On the front frame of a nitrogen cabinet, this piece carries the roller that a door lever's hook pulls against. Distances are from the frame's face and the roller's level.

The roller is 10 mm in diameter and 9.5 mm long, on a 5 × 20 mm pin whose axis is 16 mm off the frame. The hook, 8 mm wide, swings up from below, passes between roller and frame to within 3 mm of the face, and rises 22 mm above the roller's axis. The lever pivots level with the roller, 46 mm off the frame; keep 16 mm clear round that pivot. The latch's plate lies 14 mm below the roller's level, and the door's edge 15.5 mm to one side.

The frame is 2 mm thick, with M5 threads 10 mm deep behind it, 34 and 58 mm above the roller. The door seal pulls the roller outward with 220 N. The roller's distance from the frame sets the seal's squeeze. Expect isopropanol wiping, 600 pieces a year and some money for dies.

The roller needs support at both ends and a clear path for the hook, so the keeper is a fork. Its slot is 10 mm wide, open below, and ends 26 mm above the roller, about 4 mm over the hook. Two 5 mm cheeks make it 20 mm wide, the pin's length. The pin slips through one cheek at 5.02 mm and is tight in the other at 4.98 mm.

At the roller the body stands only 25 mm off the frame, which clears the lever's hub. At the screws it is about 36 to 38 mm deep, so their heads sit in deep counterbores. Their seats are 11 mm from the frame, and a 20 mm screw enters the thread by 7 mm.

The pull lies below both screws and pries about the top edge, 76 mm up. The lower screw takes 220 × 76 × 42 / (42² + 18²) = 336 N, easy for an M5.

Investment casting in 304's cast grade forms fork and rounded outline together. The back is ground, because it sets the roller's distance.

CAD program (CadQuery, mm):

```python
"""Keeper."""

import cadquery as cq

LOOSE = {3: 3.6, 4: 5, 5: 6, 6: 7}  # clearance holes by thread, with extra play
SCREW_PITCH = 24
ROLLER_Y = -16
PIN_D = 5
PIN_HOLE, PIN_ENTRY, PIN_LEAD_IN = PIN_D - 0.02, PIN_D + 0.02, 6  # the pin slips through one cheek and is tight in the other
KEEPER_W, KEEPER_L, KEEPER_H, FORK_W, KEEPER_SEAT = 20, 76, 40, 10, 11
KEEPER_UP = 46

outline = [(0, -9), (0, KEEPER_L), (6 - KEEPER_H, KEEPER_L), (-KEEPER_H, 20), (-25, 14), (-25, -9)]
fork = cq.Workplane("XZ").rect(FORK_W, 52).extrude(KEEPER_H).edges("|Y").fillet(2)
front = cq.Workplane("XZ", origin=(0, -KEEPER_H, KEEPER_UP))
side = cq.Workplane("YZ", origin=(KEEPER_W / 2, ROLLER_Y, 0))

result = (
    cq.Workplane("YZ")
    .polyline(outline)
    .close()
    .extrude(KEEPER_W / 2, both=True)
    .edges("|X and (not >Y)")
    .fillet(7)
    .cut(fork)
    .copyWorkplane(front)
    .pushPoints([(0, -SCREW_PITCH / 2), (0, SCREW_PITCH / 2)])
    .cboreHole(LOOSE[5], 9.5, KEEPER_H - KEEPER_SEAT)
    .copyWorkplane(side)
    .pushPoints([(0, 0)])
    .hole(PIN_HOLE)
    .copyWorkplane(side)
    .pushPoints([(0, 0)])
    .cskHole(PIN_ENTRY, PIN_LEAD_IN, 90, KEEPER_W / 2)
)
```
